- Tread of a driven wheel on a warehouse robot that also turns on the spot.
- Datum: the wheel's axis and the rim's middle plane.
- The aluminium rim is 164 in diameter and 50 wide. Round it run three grooves, 4 wide and down to 158 in diameter, at -15, 0 and 15. Across it run twelve evenly spaced, round-bottomed flutes, 2.5 deep and of radius 8.
- The axle lies 90 above the floor.
- Load 1.2 kN, up to 1.9 m/s; peak torque 98 N m. It must not slip on the rim or creep sideways, even if a bond fails.
- Inboard, a steel plate stands 33 from the middle plane, and a pin's head on it 30; the wheel opening has a radius of 100.
- Dry concrete with metal dust; grip matters.
- 600 a year.

An axle height of 90 and a rim of 164 leave 8 mm for the tread. Thermoplastic polyurethane grips dry concrete and stands scrubbing. It can also be injected straight onto the rim, so it fills every groove and flute without a separate fit.

The flutes carry the torque by shape. 98 N m at a radius of 81 is 1,210 N, or 101 N a flute. The three grooves interrupt each flute, so 38 mm of its length works: 101/(38 · 2.5) = 1.1 MPa, little for this material. The ribs that fill the grooves, 3 mm deep, hold the tread sideways.

The tread is as wide as the rim, 50, and so stays 8 mm clear of the inboard plate and 5 of the pin's head. Both outer edges are rounded by 4.

The part in CadQuery (millimetres):

```python
"""Tyre."""

import cadquery as cq

WHEEL_D = 180
WHEEL_W = 50
HUB_D = 164
HUB_GROOVES, HUB_GROOVE_W, HUB_GROOVE_D = (-15, 0, 15), 4, 158  # they hold the tread sideways
HUB_FLUTE_D, HUB_FLUTE_DEPTH, HUB_FLUTE_COUNT = 16, 2.5, 12  # flutes across the rim, which pass the torque to the tread
HUB_FLUTES_D = HUB_D + HUB_FLUTE_D - 2 * HUB_FLUTE_DEPTH


def rim_form():
    rim = cq.Workplane("XY").circle(HUB_D / 2).extrude(WHEEL_W / 2, both=True)
    for z in HUB_GROOVES:
        rim = rim.cut(make_ring(WHEEL_D, HUB_GROOVE_D, HUB_GROOVE_W).translate((0, 0, z - HUB_GROOVE_W / 2)))
    flutes = (
        cq.Workplane("XY")
        .polarArray(HUB_FLUTES_D / 2, 0, 360, HUB_FLUTE_COUNT)
        .circle(HUB_FLUTE_D / 2)
        .extrude(WHEEL_W / 2, both=True)
    )
    return rim.cut(flutes)


def make_ring(d, hole, height):
    """A plain ring that stands on z = 0; it cuts the rim's grooves."""
    return cq.Workplane("XY").circle(d / 2).circle(hole / 2).extrude(height)


tyre = (
    cq.Workplane("XY")
    .circle(WHEEL_D / 2)
    .extrude(WHEEL_W / 2, both=True)
    .edges("%CIRCLE")
    .fillet(4)
    .cut(rim_form())
)

result = tyre
```
